In a bench chiller, one piece must part the mains bay, at the right rear, from the tank on its left and the water ports below. Datum: bench level, middle of the width, front edge; x right, y back, z up.

Around it: rear panel's inner face at y 252.5, with M3 clearance holes at x 21, z 90, 200 and 310; an air duct's back at y 158.5; roof at z 336.5; right wall at x 96.5. Port fittings reach up to z 54, and the mains switch down to z 75. The tank's float switch ends at x −10.

A 0.2 kg power supply, 90 long and centred on y 206, sits against the dry side at x 31.5. It has M3 threads at y 171 and 241, z 128 and 164. Its output lead climbs at y 168 and is tied to push-in mounts for 4.8 holes at z 200 and 270.

The piece goes in from the rear with the rear panel, past an earth lead that already stands at x 79, y 164. Quantity: 2,000 a year.

Wall and shelf are one sheet, so there is no joint between them to leak. It is 1.5 mm 5052 aluminium, laser-cut and bent twice.

The wall stands at x 30 to 31.5 and runs from y 160 up to the rear panel, ending 3.5 mm below the roof. Its rear flange turns left, to the wet side, because a bend on the right would foul the end of the supply. Three M3 clinch nuts in that flange take the rear panel's screws.

The shelf lies at z 62, which is 8 mm above the port fittings and well below the mains switch. It reaches x 87. A 17 mm square notch in its front corner lets it slide in round the earth lead.

The shelf stops 9.5 mm short of the right wall, so it stops drips and most splashes but is not a seal.

Four 3.4 mm holes hold the supply, and two of 4.8 mm take the tie mounts.

CAD program (CadQuery, mm):

```python
"""Partition. Wall and shelf that part all mains wiring from the water"""

import math

import cadquery as cq

DOWN, LEFT, RIGHT, BACK = (0, 0, -1), (-1, 0, 0), (1, 0, 0), (0, 1, 0)
T, BEND_R = 1.5, 1.5
BEND = T + BEND_R
M3_CLEAR = 3.4
M3_CLINCH = 4.2
DEPTH = 254
REAR_FLANGE = 16
AUX_HOLES = (36, 70)
PARTITION_X, PARTITION_Y, PARTITION_TOP, SHELF_Z, SHELF_LEG = 30, 160, 333, 62, 54
MOUNT_HOLE = 4.8
SHELF_NOTCH = 17


def flange(edge, toward, along, width, leg):
    """A bend and its straight leg. edge: the start of the sheet's edge, on the inside of the bend."""
    c = math.sqrt(0.5)
    return (
        cq.Workplane(cq.Plane(origin=edge, xDir=toward, normal=along))
        .threePointArc((BEND_R - BEND_R * c, BEND_R * c), (BEND_R, BEND_R))
        .lineTo(BEND_R + leg, BEND_R)
        .lineTo(BEND_R + leg, BEND)
        .lineTo(BEND_R, BEND)
        .threePointArc((BEND_R - BEND * c, BEND * c), (-T, 0))
        .close()
        .extrude(width)
    )


back, low = DEPTH - T - BEND, SHELF_Z + BEND
w, h = back - PARTITION_Y, PARTITION_TOP - low

part = (
    cq.Workplane("XY", origin=(PARTITION_X, PARTITION_Y, low))
    .box(T, w, h, centered=False)
    .union(flange((PARTITION_X, back, PARTITION_TOP), LEFT, DOWN, h - 2, REAR_FLANGE - BEND))
    .union(flange((PARTITION_X + T, PARTITION_Y, low), RIGHT, BACK, w - 2, SHELF_LEG))
)

# the shelf slides in round the base's earth lead
notch = cq.Workplane("XY", origin=(PARTITION_X + BEND + SHELF_LEG, PARTITION_Y, SHELF_Z)).box(
    2 * SHELF_NOTCH, 2 * SHELF_NOTCH, 4 * T
)

rear_nuts = (
    cq.Workplane("XZ", origin=(PARTITION_X - 9, DEPTH - T, 0))
    .pushPoints([(0, z) for z in (90, 200, 310)])
    .circle(M3_CLINCH / 2)
    .extrude(T)
)
auxiliary_supply = (
    cq.Workplane("YZ", origin=(PARTITION_X, 206, 146))
    .rarray(AUX_HOLES[1], AUX_HOLES[0], 2, 2)
    .circle(M3_CLEAR / 2)
    .extrude(T)
)
auxiliary_mounts = (
    cq.Workplane("YZ", origin=(PARTITION_X, PARTITION_Y + 8, 0))
    .pushPoints([(0, z) for z in (200, 270)])
    .circle(MOUNT_HOLE / 2)
    .extrude(T)
)

result = part.cut(notch).cut(rear_nuts).cut(auxiliary_supply).cut(auxiliary_mounts)
```
